Design the shaft that a servo's user clamps a lever to. Heights are from the gear housing's back.

- Bushes: two, 8 mm bore, lined, from -1.6 to 3.9 and from 23 to 28.5. Their inner flange faces take end thrust; leave 0.15 mm at each.
- Gear: 10 mm bore, 9 mm wide, from 4.05 to 13.05, pressed on from the rear, with a 3 x 3 x 8 key.
- User's hub: 8 mm bore, 7 mm over a flat 20 mm long; the tip is at 51.
- Rear end: a magnet holder with a 5 mm bore is bonded on behind -2 and may take the shaft down to -6.

A wheel's tips pass 6.3 mm from the axis between 17.7 and 22.4. Peak load is 11.8 N·m, with 118 N sideways at 41; a jammed lever can bring about 24 N·m. Annual quantity is 3,000.

The flat is the weakest place in twist. Taken as a 7 mm round, it sees 11,800 / 67 = 175 MPa at the peak and about 360 MPa in a jam. The side load bends the shaft at the front bush with 118 × 15.25 = 1,800 N·mm, or 36 MPa. Pre-hardened 42CrMo4 carries both and needs no hardening after turning.

The shaft steps down from a collar toward both ends, so gear and bushes slide on from their own sides. The collar is 11.4 mm across, 0.6 mm clear of the passing wheel. Its rear face stops the gear, and its front face runs against the front bush's flange; the gear's own face runs against the rear one.

The gear's seat is 10.025 mm for a press fit, with a milled keyseat 1.8 mm deep. Journals and hub end are drawn at 7.97 mm and ground to f7, 7.972 to 7.987 mm, so they run in the bushes and the user's hub slides on. The 4.97 mm stub at the rear leaves room for glue.

The part in FreeCAD (millimetres):

```python
"""Output shaft. The collar's shoulder and the gear's face hold it between the bushes' flanges."""

import FreeCAD as App
import Part
from FreeCAD import Vector

CASE_H = 25
HUB_H = 1.6
LEAD_IN = 0.3
MAIN_L = 5.5
MAIN_FLANGE_T = 1
MAIN_SEAT_L = MAIN_L - MAIN_FLANGE_T
REAR_BOSS_Z, FRONT_BOSS_Z = MAIN_SEAT_L - HUB_H, CASE_H - 1
END_PLAY = 0.15  # at each bush's flange
OUTPUT_GEAR_W = 9
OUTPUT_GEAR_BORE = 10
PRESS_GRIP, GLUE_PLAY = 0.025, 0.03
EDGE_BREAK = 0.2
OUTPUT_GEAR_Z = REAR_BOSS_Z + MAIN_FLANGE_T + END_PLAY
SHAFT_D, SHAFT_TIP_Z, FLAT_L, OVER_FLAT, SHAFT_CHAMFER = 8, 51, 20, 7, 0.5
SHAFT_GROUND_D = SHAFT_D - 0.03  # drawn 0.002 under f7, to which it is ground: it runs in the bushes, and the user's hub slides over it
COLLAR_D, STUB_D, STUB_Z, JOURNAL_Z = 11.4, 5, -5.5, -2
KEY_W = 3
KEY_L = 8
KEYSEAT_DEPTH = 1.8
KEY_Z = OUTPUT_GEAR_Z + 0.8


def shank(d, start, end, lead_in=EDGE_BREAK):
    """A round shank from z = start, chamfered at z = end."""
    way = 1 if end > start else -1
    back = end - lead_in * way
    axis = Vector(0, 0, way)
    body = Part.makeCylinder(d / 2, abs(back - start), Vector(0, 0, start), axis)
    tip = Part.makeCone(d / 2, d / 2 - lead_in, lead_in, Vector(0, 0, back), axis)
    return body.fuse(tip)


COLLAR_Z, SHOULDER_Z = OUTPUT_GEAR_Z + OUTPUT_GEAR_W, FRONT_BOSS_Z - MAIN_FLANGE_T - END_PLAY
KEYSEAT_X, KEYSEAT_W = OUTPUT_GEAR_BORE / 2 - KEYSEAT_DEPTH, KEY_W - 0.02  # P9

collar = Part.makeCylinder(COLLAR_D / 2, SHOULDER_Z - COLLAR_Z, Vector(0, 0, COLLAR_Z))
shaft = collar.multiFuse([
    shank(SHAFT_GROUND_D, SHOULDER_Z, SHAFT_TIP_Z, SHAFT_CHAMFER),
    shank(OUTPUT_GEAR_BORE + PRESS_GRIP, COLLAR_Z, OUTPUT_GEAR_Z, LEAD_IN),
    shank(SHAFT_GROUND_D, OUTPUT_GEAR_Z, JOURNAL_Z, LEAD_IN),
    shank(STUB_D - GLUE_PLAY, JOURNAL_Z, STUB_Z, LEAD_IN),
]).removeSplitter()

flat = Part.makeBox(SHAFT_D, SHAFT_D, FLAT_L,
                    Vector(OVER_FLAT - SHAFT_D / 2, -SHAFT_D / 2, SHAFT_TIP_Z - FLAT_L))

r = KEYSEAT_W / 2
low, high = KEY_Z + r, KEY_Z + KEY_L - r
a, b = Vector(KEYSEAT_X, -r, low), Vector(KEYSEAT_X, -r, high)
c, d = Vector(KEYSEAT_X, r, high), Vector(KEYSEAT_X, r, low)
slot = Part.Wire([
    Part.LineSegment(a, b).toShape(),
    Part.Arc(b, Vector(KEYSEAT_X, 0, KEY_Z + KEY_L), c).toShape(),
    Part.LineSegment(c, d).toShape(),
    Part.Arc(d, Vector(KEYSEAT_X, 0, KEY_Z), a).toShape(),
])
keyseat = Part.Face(slot).extrude(Vector(COLLAR_D, 0, 0))

result = shaft.cut(flat).cut(keyseat).removeSplitter()
Part.show(result)
```
